The station stores cow feed above the stall in an open-topped hopper. Please design its wall as one piece used twice, so that two of them close all four sides: 2,000 a year.

The hopper stands on a flat steel plate, welded to it, with 380 x 240 of usable area. Its top may not rise more than 305 above that plate, where the station's roof line is. The hopper should hold at least 20 l of pellets. In the plate are a 90 mm outlet and, 65 either side of its centre along the long direction, two M6 cap screws that must end up inside. A 76 mm filling pipe will be welded in against one long side. Barn air is damp and carries ammonia.

Two L-shaped pieces make a box, so one drawing covers all four sides and only two upright corners need welding. Each is 1.5 mm 304, laser cut and bent once at 90 degrees.

The long leg is 358.5 and the short one 210. The second piece is the first turned half round. Each long leg is one sheet thickness short of 360, so its end butts against the inside of the other piece's short leg, and the box comes out at 360 x 210 outside.

At the full 305 height it holds 357 x 207 x 305 mm, about 22.5 l. The box leaves a margin on the plate for the weld, and the outlet and both screws lie well inside. The walls are plain: the pipe is welded to the surface, so it needs no hole.

The model, in CadQuery:

```python
"""Hopper wall."""

import cadquery as cq

FASCIA = 305
HOPPER_L = 360
HOPPER_W = 210
HOPPER_T = 1.5

radius = HOPPER_T  # inside of the bend
x, y = HOPPER_L / 2, HOPPER_W / 2
bend = radius + HOPPER_T  # outside of the bend

result = (
    cq.Workplane("XY")
    .moveTo(HOPPER_T - x, -y)
    .lineTo(x - bend, -y)
    .tangentArcPoint((x, -y + bend), relative=False)
    .lineTo(x, y)
    .lineTo(x - HOPPER_T, y)
    .lineTo(x - HOPPER_T, -y + bend)
    .tangentArcPoint((x - bend, -y + HOPPER_T), relative=False)
    .lineTo(HOPPER_T - x, -y + HOPPER_T)
    .close()
    .extrude(FASCIA)
)
```
